Design the shaft of a 100 W servo motor, 100,000 a year, for 6000 rpm, 1.11 N m peak, 78 N radial at −20 mm and 54 N of thrust either way, with stations in millimetres behind the mounting face. From its tip at −25 it carries a customer's 8 mm hub with a 3 x 3 x 14 key and an M3 end screw 6 mm deep, then a 10 mm oil seal from −1.5 to 1.5, a 10 x 22 x 6 bearing from 2.9 to 8.9 that must hold it endwise (inner ring 13.8 mm over its shoulder), rotor cores of 12 mm bore from 11 to 43, and an 8 x 19 x 6 bearing from 50.5 to 56.5. Behind that, an encoder hub of 6 mm bore reaches from 57.5 to 64.5, with an M2 set screw at 61.7.

The cores, the rear bearing and the encoder hub slide on from the rear, so the shaft steps down that way from one collar: 12 mm for the cores, an 11 mm neck, 8 mm for the bearing and 6 mm for the encoder.

The collar is 13.5 mm, just under the inner ring's 13.8 mm. With a circlip groove in front of the bearing, it takes thrust both ways. The 10 mm journal runs forward to −1.2 mm as the seal's track, clear of the customer's hub. Bending peaks where it meets the 8 mm end: 78 x 18.8 / 50.3 = 29 MPa, low for C45, and a 0.5 mm radius eases the corner.

It is turned from bar, induction-hardened on the 10 mm journal to at least 45 HRC, and then ground between centres, which also takes out the distortion. At 6000 rpm the seal's lip rubs at 3.1 m/s; plain C45 of under 25 HRC would let it wear a groove and leak, where about 45 HRC is needed. The tip stays soft, as its M3 thread is cut after grinding. Undercuts 1.1 mm wide let the wheel run out at the ground shoulders. The keyway is 1.8 mm deep and leaves 0.7 mm over the M3 thread. A flat on the stub gives the set screw a firm seat.

CAD program (CadQuery, mm):

```python
"""Shaft. Origin: on the axis, in the plane of the mounting face; the keyway faces +x."""

import cadquery as cq

M2, M3 = 2, 3
PITCH = {M2: 0.4, M3: 0.5}
LEAD_IN = 0.3
SLIP = 0.02
CORE_PRESS = 0.02
JOURNAL_PRESS = 0.004  # the middle of k5, +0.001 to +0.007, in the bearings' bores
FRONT_BEARING = (10, 22, 6, 13.8)  # 6900: bore, outside, width, over the inner ring
REAR_BEARING = (8, 19, 6, 11.5)  # 698
FRONT_BEARING_AT, REAR_BEARING_AT = 2.9, 50.5
RING_T, RING_GROOVE_W = 1, 1.1
CIRCLIP_GROOVE_D = 9.6
SHAFT_D, SHAFT_OUT, SHAFT_EDGE, SHOULDER_AT, SHOULDER_R = 8, 25, 0.4, -1.2, 0.5  # 8 h6
KEY_W = 3
KEY_L = 14
KEYWAY_DEPTH = 1.8
KEY_FROM_TIP = 2.5
KEYWAY_W = KEY_W - 0.02  # P9
END_THREAD_L, END_DRILL_L, CENTRE_D = 6, 8, 3.2
COLLAR_D, CORE_SEAT_D, NECK_D, STUB_D, STUB_L = 13.5, 12, 11, 6, 7.5
FLAT_L, FLAT_RADIUS, CENTRE_DRILL_L = 4, 2.6, 3  # the stub's flat for the hub's set screw, and its centre
UNDERCUT_W, UNDERCUT_DEPTH = 1.1, 0.2  # run-out for the grinding wheel
ROWS = 2
ROTOR_AT = 11
CORE_L = 16
FRONT_JOURNAL_D, REAR_JOURNAL_D = FRONT_BEARING[0] + JOURNAL_PRESS, REAR_BEARING[0] + JOURNAL_PRESS  # the front one is induction-hardened to at least 45 HRC before grinding, for the seal's lip
LIP_AT = FRONT_BEARING_AT + FRONT_BEARING[2]
RING_AT = FRONT_BEARING_AT - RING_T
GROOVE_AT = RING_AT - (RING_GROOVE_W - RING_T) / 2
ROTOR_END_AT = ROTOR_AT + ROWS * CORE_L
STUB_AT = REAR_BEARING_AT + REAR_BEARING[2]
SHAFT_END_AT = STUB_AT + STUB_L


def shaft_steps():
    """From the tip to the rear end: diameter, first and last station."""
    return [(SHAFT_D, -SHAFT_OUT, SHOULDER_AT), (FRONT_JOURNAL_D, SHOULDER_AT, LIP_AT), (COLLAR_D, LIP_AT, ROTOR_AT), (CORE_SEAT_D + CORE_PRESS, ROTOR_AT, ROTOR_END_AT),
            (NECK_D, ROTOR_END_AT, REAR_BEARING_AT), (REAR_JOURNAL_D, REAR_BEARING_AT, STUB_AT), (STUB_D - SLIP, STUB_AT, SHAFT_END_AT)]


def shaft_grooves():
    """Root diameter and first station: the circlip's groove, then the undercuts at the ground shoulders."""
    return [(CIRCLIP_GROOVE_D, GROOVE_AT), *((d - 2 * UNDERCUT_DEPTH, at) for d, at in ((FRONT_BEARING[0], LIP_AT - UNDERCUT_W), (CORE_SEAT_D, ROTOR_AT), (REAR_BEARING[0], REAR_BEARING_AT), (STUB_D, STUB_AT)))]


part = (
    cq.Workplane("XY", origin=(0, 0, -SHAFT_OUT))
    .circle(SHAFT_D / 2)
    .extrude(SHAFT_OUT + SHOULDER_AT)
    .faces("<Z")
    .edges()
    .chamfer(SHAFT_EDGE)
)
for k, (d, first, last) in enumerate(shaft_steps()[1:]):
    step = cq.Workplane("XY", origin=(0, 0, first)).circle(d / 2).extrude(last - first)
    part = part.union(step.faces(">Z" if k else "<Z").edges().chamfer(LEAD_IN))

# the shoulder's inner corner
part = part.edges("%CIRCLE").filter(
    lambda e: abs(e.Center().z - SHOULDER_AT) < 0.01 and abs(e.radius() - SHAFT_D / 2) < 0.01
).fillet(SHOULDER_R)

for d, at in shaft_grooves():
    part = part.cut(cq.Workplane("XY", origin=(0, 0, at)).circle(COLLAR_D).circle(d / 2).extrude(UNDERCUT_W))

# a centre in each end; the M3 thread is cut through the tip's after grinding
part = (
    part.faces("<Z")
    .workplane(origin=(0, 0, -SHAFT_OUT))
    .cboreHole(M3 - PITCH[M3], M3, END_THREAD_L, END_DRILL_L)
    .faces("<Z")
    .workplane(origin=(0, 0, -SHAFT_OUT))
    .cskHole(M3, CENTRE_D, 60, END_THREAD_L)
    .faces(">Z")
    .workplane(origin=(0, 0, SHAFT_END_AT))
    .cskHole(M2 - PITCH[M2], CENTRE_D, 60, CENTRE_DRILL_L)
)

flat = cq.Workplane("XY", origin=(FLAT_RADIUS, 0, SHAFT_END_AT - FLAT_L)).box(
    STUB_D, STUB_D, FLAT_L, centered=(False, True, False)
)
keyway = (
    cq.Workplane("YZ", origin=(SHAFT_D / 2 - KEYWAY_DEPTH, 0, 0))
    .center(0, KEY_FROM_TIP + KEY_L / 2 - SHAFT_OUT)
    .slot2D(KEY_L, KEYWAY_W, 90)
    .extrude(KEY_W)
)

result = part.cut(flat).cut(keyway)
```
